- Stiffens the edge of a drone's nose opening, seats the hatch's gasket and catches the hatch's nose.
- Datum: middle of the opening's rear seam, in the seam's plane, which slopes 5° down forwards. Distances forward, in mm.
- Shell inside: about 298 wide at most, closing to a rounded nose about 535 ahead. A cross frame's front face lies 6 behind the datum.
- Gasket: 5 wide, 3 from the shell; its seat lies 1 below the seam. It pushes with 55 N in all.
- Batteries lift out through the opening: 146 wide, as far as 437.
- An upright frame, 4 thick, can support the part from below at 446.
- Hatch tongue: 30 wide, centred at 472. Its toe goes down 8 behind that centre, then slides 11 back.
- 80 a year.

A flat seat that follows a curved shell is a natural laser-cut part. I use 4 mm birch plywood: 55 N spread along the sides and nose is little, and the edge gives enough width to glue to the shell.

The band is about 16 mm wide. The gasket covers it from 3 to 8 mm, and the rest stiffens the shell's edge. It leaves the batteries their way out.

Across the nose runs a bar 30 mm deep. It starts at 446, which is 9 mm ahead of the batteries and on top of the upright frame. The tongue pulls the bar up, so the bar must be glued to the frame's top edge, which then holds it down. A notch in the bar's front edge takes the tongue, with 0.2 mm at each side. Its mouth flares by 7 mm a side, so the hatch finds the middle by itself.

The notch's floor lies 10 mm behind the tongue's centre. The toe goes down 2 mm clear of it, and after sliding back it reaches 9 mm under the wood.

The model, in build123d:

```python
"""Sill. A notch in its bar steers the hatch's tongue to the middle and holds it there.

Its underside lies on z = 0, which is 5 below the brief's datum, square to the seam. Y runs forward along the seam, Z up.
"""

import math
from bisect import bisect
from functools import cache
from itertools import accumulate
from build123d import *

GLUE = 0.1  # bond line
FIREWALL_Y, NOSE_Y, POD_WALL = -315, 806, 1
POD_ROWS = ((-345, 296, 447, 99, 3.4), (FIREWALL_Y, 283, 459, 106, 3.4), (-235, 257, 483, 118, 3.4), (-170, 256, 489, 121, 3.4), (-50, 254, 481, 123, 3.4), (150, 250, 488, 128, 3.2),
            (290, 247, 503, 138, 2.8), (420, 245, 527, 149, 2.4), (540, 245, 525, 150, 2.3), (660, 255, 490, 130, 2.2), (740, 283, 449, 93, 2.1), (785, 314, 408, 54, 2), (NOSE_Y, 332, 390, 32, 2))
HATCH_Y = 268
HATCH_Z = 426
HATCH_SLOPE = 5
FRAME_T = 4
HATCH_FRAME_Y = 258
SILL_W = 16
GASKET_GAP = 2
TONGUE_Y = 738
TONGUE_W = 30
SILL_BAR = (-26, 4)
SILL_CATCH = -10
FAR = 1000  # reaches past any piece


def sin(degrees):
    return math.sin(math.radians(degrees))


def cos(degrees):
    return math.cos(math.radians(degrees))


def section(x, y0, y1, z0, z1, n, mid, slope, side):
    """The outline across X at x: y0 to y1 wide at height mid, z0 to z1 high. n: 2 an ellipse, 3 full, 6 nearly square; (above, below) if they differ. Both halves lean in from mid by slope, the draft."""
    y, half, edges = (y0 + y1) / 2, (y1 - y0) / 2, []
    for high, power in zip((z1 - mid, z0 - mid), n if isinstance(n, tuple) else (n, n)):
        if abs(high) < 1e-6:
            edges.append(Edge.make_line((x, y1, mid), (x, y0, mid)))
            continue
        lean = min(slope * abs(high), 0.6 * half)
        turns = [k * math.pi / 400 for k in range(401)]
        rise = [abs(math.sin(t)) ** (2 / power) if 0 < k < 400 else 0 for k, t in enumerate(turns)]
        fine = [Vector(x, y + (half - lean * r) * math.copysign(abs(math.cos(t)) ** (2 / power), math.cos(t)), mid + high * r) for t, r in zip(turns, rise)]
        run = [0, *accumulate((b - a).length for a, b in zip(fine, fine[1:]))]
        spots = [(bisect(run, s := run[-1] * k / 12) - 1, s) for k in range(1, 12)]
        points = [fine[0], *(fine[i] + (fine[i + 1] - fine[i]) * ((s - run[i]) / (run[i + 1] - run[i])) for i, s in spots), fine[-1]]
        ways = [Vector(0, -lean, way * high).normalized() * (run[-1] / 12) for way in (1, -1)]
        edges.append(Edge.make_spline(points, ways, parameters=list(range(13)), scale=False))
    return Wire([edges[side < 0], Edge.make_line((x, y0, mid), (x, y1, mid))] if side else edges)


def rounded(s, depth, how):
    """Rows that close the end s over depth: a "dome", a barrel about "y" or "z" (which narrows at its tip, for draft), or "flat" with an edge of that radius."""
    x, y0, y1, z0, z1, n, mid = s
    y, out = (y0 + y1) / 2, []
    for f in (0.12, 0.2, 0.3, 0.4, 0.5, 0.6, 0.7, 0.8, 0.87, 0.93, 0.97, 0.99, 1):
        fy, fz = {"dome": (f, f), "y": (1, f), "z": (f, 1 - (1 - f) ** 4 * 1.3), "flat": (1, 1)}[how]
        edge = abs(depth) * (1 - f) * (how == "flat")
        out.append((x + depth * (1 - math.sqrt(1 - f * f)), y + (y0 - y) * fy + edge, y + (y1 - y) * fy - edge, mid + (z0 - mid) * fz + edge, mid + (z1 - mid) * fz - edge, n, mid))
    return out


def even(rows):
    """Rows at even steps, on curves that pass through the given ones and never overshoot them: a loft through uneven sections bulges."""
    flat = [(*r[:5], *(r[5] if isinstance(r[5], tuple) else (r[5], r[5])), r[6]) for r in rows]
    steps = [math.hypot(b[0] - a[0], max(abs(v - u) for u, v in zip(a[1:5], b[1:5]))) for a, b in zip(flat, flat[1:])]
    rates = [[(v - u) / h for u, v in zip(a, b)] for a, b, h in zip(flat, flat[1:], steps)]
    slopes = [rates[0], *([2 * p * q / (p + q) if p * q > 0 else 0 for p, q in zip(a, b)] for a, b in zip(rates, rates[1:])), rates[-1]]
    out, count = [], min(max(round(sum(steps) / 15), 20), 40)
    for i in range(count):
        s, k = i * sum(steps) / (count - 1), 0
        while k < len(steps) - 1 and s > steps[k]:
            s, k = s - steps[k], k + 1
        t, h = s / steps[k], steps[k]
        r = [(1 + 2 * t) * (1 - t) ** 2 * a + t * (1 - t) ** 2 * h * p + t * t * (3 - 2 * t) * b + t * t * (t - 1) * h * q for a, b, p, q in zip(flat[k], flat[k + 1], slopes[k], slopes[k + 1])]
        out.append((*r[:5], (r[5], r[6]), r[7]))
    return out


def laid(rows, wall, start, end, past):
    rows = [(*r[:5], r[5] if len(r) > 5 else 2.5, r[6] if len(r) > 6 else (r[3] + r[4]) / 2) for r in rows]
    if wall:
        slope = lambda k, i: (rows[min(k + 1, len(rows) - 1)][i] - rows[max(k - 1, 0)][i]) / (rows[min(k + 1, len(rows) - 1)][0] - rows[max(k - 1, 0)][0])
        rows = [(r[0], *(r[i] + wall * math.hypot(1, slope(k, i)) * (1 if i % 2 else -1) for i in range(1, 5)), *r[5:]) for k, r in enumerate(rows)]
    for way, how in ((1, start), (-1, end)):
        first, rest = (rows[0], rows[1:]) if way > 0 else (rows[-1], rows[-2::-1])
        first = (first[0] + way * (wall if how else -past * bool(wall)), *first[1:])
        rows = ((rounded(first, way * max(how[0] - wall, 1), how[1]) if how else [first]) + rest)[::way]
    return even(rows)


def body(rows, wall=0.0, start=None, end=None, side=0, past=1.0, draft=1.5, at=Plane.XY):
    """A smooth solid along X through rows (x, y0, y1, z0, z1, n, mid); n and mid may be left off; mid = z0 (a flat bottom) is for solid bodies with square or dome ends only.
    start, end: (depth, "dome", "y", "z" or "flat") closes that end inside the first or last x, round or with an edge radius, and the next row lies further in than depth; None cuts it square and leaves it open.
    With wall: the room inside, which runs past an open end. side: 1 or -1 gives only what lies above or below mid; a room then reaches 1 past it, so that a half shell is the one less the other. at: where X, Y and Z lie."""
    rows = [(*r[:6], r[6] - side * bool(wall)) for r in laid(rows, wall, start, end, past)]
    near = [(rows[max(k - 1, 0)], rows[min(k + 1, len(rows) - 1)]) for k in range(len(rows))]
    steep = [min(math.hypot(1, max(abs(b[1] - a[1]), abs(b[2] - a[2])) / (b[0] - a[0])), 4) for a, b in near]
    return Solid.make_loft([at * section(*r, math.tan(math.radians(draft)) * s, side) for r, s in zip(rows, steep)])


POD_PLANE = Plane((0, 0, 0), x_dir=(0, 1, 0), z_dir=(1, 0, 0))  # the halves part on it
HATCH_PLANE = Plane((0, HATCH_Y, HATCH_Z), x_dir=(1, 0, 0), z_dir=(0, sin(HATCH_SLOPE), cos(HATCH_SLOPE)))


@cache
def pod_body(wall=0.0, side=0):
    """The pod's outside, or the room inside that wall; side=1 gives its right half."""
    return body([(y, low, high, -w, w, n, 0) for y, low, high, w, n in POD_ROWS], wall, end=(8, "dome"), side=side, draft=2, at=POD_PLANE)


def lining(plane, thickness, inset=2 * GLUE, outside=False, count=40):
    """The largest flat piece of that thickness that lies on plane inside the pod, less inset; or the smallest hole that clears the pod's outside."""
    def edge_at(level):
        cut = (pod_body() if outside else pod_body(POD_WALL)).intersect(Face.make_rect(3 * FAR, 3 * FAR, plane.offset(level)))
        right = max((e for e in cut.edges() if e.center().X > 1), key=lambda e: e.length)
        flat = right.moved(plane.offset(level).location.inverse())
        return flat if (flat @ 0).Y < (flat @ 1).Y else flat.reversed()

    first, second = edge_at(0), edge_at(thickness)
    other = second.positions([k / (10 * count) for k in range(10 * count + 1)])
    points = []
    for k in range(count + 1):
        p, way = first @ (k / count), first % (k / count)
        inward = Vector(-way.Y, way.X)
        step = (min(other, key=lambda q: (q - p).length) - p).dot(inward)
        p += inward * ((min if outside else max)(step, 0) + inset)
        points.append(Vector(p.X if 0 < k < count else 0, p.Y))
    right = Edge.make_spline(points)
    return Face(Wire([right, right.mirror(Plane.YZ)]))


SILL_LEVEL = -GASKET_GAP / 2 - FRAME_T
SILL_PLANE = HATCH_PLANE.offset(SILL_LEVEL)
TONGUE_AT = (TONGUE_Y - HATCH_Y) / cos(HATCH_SLOPE)


def horseshoe(plane, thickness, start, insets=(2 * GLUE, SILL_W), bar=None):
    """A band along the hatch's seam, with a bar across the nose."""
    with BuildPart() as band:
        with BuildSketch():
            add(lining(plane, thickness, insets[0], count=90))
            with BuildSketch(mode=Mode.SUBTRACT):
                add(lining(plane, thickness, insets[1], count=60))
                if bar:
                    with Locations((0, bar[0])):
                        Rectangle(FAR, bar[1], align=(Align.CENTER, Align.MIN), mode=Mode.SUBTRACT)
            with Locations((0, start)):
                Rectangle(FAR, FAR, align=(Align.CENTER, Align.MIN), mode=Mode.INTERSECT)
        extrude(amount=thickness)
    return band.part


cheek = TONGUE_W / 2 + 2 * GLUE
half = [(cheek, SILL_CATCH), (cheek, SILL_BAR[1] - 7), (cheek + 7, SILL_BAR[1]), (cheek + 7, SILL_BAR[1] + 1)]
with BuildPart() as sill:
    add(horseshoe(SILL_PLANE, FRAME_T, HATCH_FRAME_Y + FRAME_T - HATCH_Y + 0.6, bar=(TONGUE_AT + SILL_BAR[0], SILL_BAR[1] - SILL_BAR[0])))
    with BuildSketch():
        with Locations((0, TONGUE_AT)):
            Polygon(*half, *[(-x, y) for x, y in half[::-1]], align=None)
    extrude(amount=FRAME_T, mode=Mode.SUBTRACT)

result = sill.part
```
